- End stop for the roll of a robot's forearm. It travels with the turning half and strikes the ends of a groove in the fixed half.
- Datum: the turning half's end face.
- Thread there: M8, 14 mm deep, at 51.5 mm from the roll axis.
- The fixed half begins 2 mm from the datum. Its groove is 16 mm wide and 9.5 mm deep, on the same radius. The centres of its round ends are at ±143 degrees.
- Normal travel is ±140 degrees and must stay free.
- Striking torque 74 N m, which is 1.4 kN at that radius.
- It must be replaceable after a crash. 300 a year.

A screwed-in stud can be renewed without replacing either half of the forearm, though the two must be parted to reach it. It is turned from 42CrMo4, hardened to class 12.9, and its head has a polyurethane coat.

The round head is 14 mm across, with 1 mm free on each side in the groove. That play lets it meet the groove's end at about 144 degrees, beyond the normal travel. The head is 10 mm high: 2 mm bridge the gap and 8 mm enter the groove, clear of its floor by 1.5 mm. A 1.5 mm chamfer eases the outer edge.

The M8 stud is 12 mm long and fits the thread. The blow lands about 6 mm above the face, so 1.4 kN bends the 6.5 mm thread core at about 320 MPa, which hardened 42CrMo4 bears.

A plain round head would give a key nothing to hold, so the stud couldn't be tightened properly, nor unscrewed once a crash has bent it. The head therefore has a hexagon socket in its outer end, 6 mm across flats and 5 mm deep, for the same key as an M8 cap screw. Below it 5 mm of the head stay solid. The socket is left uncoated, so that the key fits.

The model, in CadQuery:

```python
"""J4 dog."""

import math

import cadquery as cq

J4_DOG = (14, 10, 8, 12)
J4_DOG_SOCKET = (6, 5)  # across flats, depth; left uncoated


def make_buffer(d, height, stud, length):
    pad = cq.Workplane("XY").circle(d / 2).extrude(height).faces(">Z").edges().chamfer(1.5)
    return pad.union(cq.Workplane("XY").circle(stud / 2).extrude(-length))


def make_j4_dog():
    """A hexagon socket in the head's outer end takes the key."""
    across_flats, depth = J4_DOG_SOCKET
    socket = (
        cq.Workplane("XY")
        .workplane(offset=J4_DOG[1])
        .polygon(6, across_flats / math.cos(math.pi / 6))
        .extrude(-depth)
    )
    return make_buffer(*J4_DOG).cut(socket)


result = make_j4_dog()
```
